This is the third of four reductions in a small servo, running loose and greased on a fixed 1.0 mm pin between two thrust faces 5.4 mm apart. Heights count from the lower face. An 11-tooth pinion, module 0.25, shifted by +0.5, drives it 37:11 slower up to height 1.7, and it drives a 30-tooth wheel, module 0.3, unshifted, 10:3 slower between 1.8 and 5.2; both turn on one axis 6.0 mm from the pin, and all teeth have 20 degrees. The last wheel's teeth take 107 N in a stall, many times a day. The maker has no hob finer than module 0.3 and wants 30,000 a year.

Wheel and pinion are one piece, because a joint between them would have to carry the full torque in a part 3.5 mm across. Module 0.25 is too fine for the hob, so I have the gear metal injection moulded in stainless steel 420, with the bore cored true to the teeth, then reamed and hardened.

The wheel has 37 teeth shifted by -0.5, which suits its driver at 6.0 mm. It is 1.5 mm thick and passes 0.2 under the next wheel.

The pinion has nine teeth, and 107 N on module 0.3 makes their roots the weak place. The standard distance would be 5.85 mm, so the 6.0 given lets me shift them outward by 0.55, which thickens the roots and avoids undercut. The pinion is 3.7 mm long and covers the whole face of its wheel.

The bore is 1.02 mm, for 0.02 of running play, with a lead-in below where the pin enters.

CAD program (build123d, mm):

```python
"""Top gear, drawn upward from its underside, which lies 0.1 above the lower thrust face when the gear is midway in its end play."""

from collections import namedtuple
from functools import cache
from math import acos, cos, pi, radians, sin, tan
from build123d import *

Z_DECK = 14.4
LEAD_IN = 0.1
Stage = namedtuple("Stage", "module pinion wheel face pinion_shift wheel_shift topping")
MOTOR_MESH = Stage(0.2, 9, 46, 0.7, 0.5, -0.5, 0.15)
BOTTOM_MESH = Stage(0.2, 10, 50, 0.9, 0.5, -0.5, 0.15)
CENTRE_MESH = Stage(0.25, 11, 37, 1.5, 0.5, -0.5, 0.1)
OUTPUT_MESH = Stage(0.3, 9, 30, 3.4, 0.55, 0, 0.2)
PRESSURE_ANGLE, ROOT_ROUND, BACKLASH = 20, 0.2, 0.015
GEAR_GAP, END_PLAY, RUNNING_PLAY = 0.2, 0.1, 0.02
Z_BOTTOM_GEAR = Z_DECK + GEAR_GAP
Z_CENTRE_GEAR = Z_BOTTOM_GEAR + MOTOR_MESH.face + GEAR_GAP
Z_TOP_GEAR = Z_CENTRE_GEAR + BOTTOM_MESH.face + GEAR_GAP
Z_OUTPUT_GEAR = Z_TOP_GEAR + CENTRE_MESH.face + GEAR_GAP
Z_PIN_BOSS = Z_OUTPUT_GEAR + OUTPUT_MESH.face + GEAR_GAP
TOP_GEAR_LONG = Z_PIN_BOSS - Z_TOP_GEAR - END_PLAY
PIN_D = 1.0
PIN_BORE = PIN_D + RUNNING_PLAY


def level(z):
    return Plane.XY.offset(z)


def downward(z):
    return Plane((0, 0, z), x_dir=(1, 0, 0), z_dir=(0, 0, -1))


def polar(r, angle):
    return r * cos(angle), r * sin(angle)


def root_d(module, teeth, shift):
    return module * (teeth - 2.5 + 2 * shift)


def pinion_d(mesh):
    return mesh.module * (mesh.pinion + 2 + 2 * mesh.pinion_shift - 2 * mesh.topping)


def wheel_d(mesh):
    return mesh.module * (mesh.wheel + 2 + 2 * mesh.wheel_shift)


def half_tooth(r, module, teeth, shift):
    """Half the angle that an involute tooth spans at radius r."""
    pressure = radians(PRESSURE_ANGLE)
    base = module * teeth / 2 * cos(pressure)
    local = acos(min(base / r, 1))
    thick = module * (pi / 2 + 2 * shift * tan(pressure)) - BACKLASH
    return thick / (module * teeth) + (tan(pressure) - pressure) - (tan(local) - local)


def toothed(module, teeth, shift, outside):
    """Involute teeth with round-bottomed gaps, the first tooth on +X."""
    root, tip, pitch = root_d(module, teeth, shift) / 2, outside / 2, 2 * pi / teeth
    low = root + ROOT_ROUND * module
    start = max(low, module * teeth / 2 * cos(radians(PRESSURE_ANGLE)))
    radii = [start + (tip - start) * f for f in (0, 0.15, 0.4, 0.7, 1)]
    flank = [(r, half_tooth(r, module, teeth, shift)) for r in radii]
    foot, crest = flank[0][1], flank[-1][1]
    edges = []
    for at in (k * pitch for k in range(teeth)):
        for side in (-1, 1):
            edges.append(Edge.make_spline([Vector(polar(r, at + side * half)) for r, half in flank]))
            if start > low:
                edges.append(Edge.make_line(polar(low, at + side * foot), polar(start, at + side * foot)))
        edges.append(Edge.make_three_point_arc(polar(tip, at - crest), polar(tip, at), polar(tip, at + crest)))
        edges.append(Edge.make_three_point_arc(polar(low, at + foot), polar(root, at + pitch / 2), polar(low, at + pitch - foot)))
    face = Face(Wire(edges))
    return face if face.normal_at().Z > 0 else -face


def wheel_teeth(mesh):
    return toothed(mesh.module, mesh.wheel, mesh.wheel_shift, wheel_d(mesh))


def pinion_teeth(mesh):
    """With a gap on -X."""
    return toothed(mesh.module, mesh.pinion, mesh.pinion_shift, pinion_d(mesh)).rotate(Axis.Z, 180 / mesh.pinion - 180)


def compound_gear(mesh, next_mesh, long, bore, entry, lead_in):
    """The wheel of one mesh in one piece with the pinion of the next. Its pin or spindle comes in by the plane entry."""
    with BuildPart() as gear:
        with BuildSketch():
            add(wheel_teeth(mesh))
        extrude(amount=mesh.face)
        with BuildSketch(level(mesh.face)):
            add(pinion_teeth(next_mesh))
        extrude(amount=long - mesh.face)
        with Locations(entry):
            CounterSinkHole(bore / 2, bore / 2 + lead_in, counter_sink_angle=90)
    return gear.part


@cache
def make_top_gear():
    return compound_gear(CENTRE_MESH, OUTPUT_MESH, TOP_GEAR_LONG, PIN_BORE, downward(0), LEAD_IN)


result = make_top_gear()
```
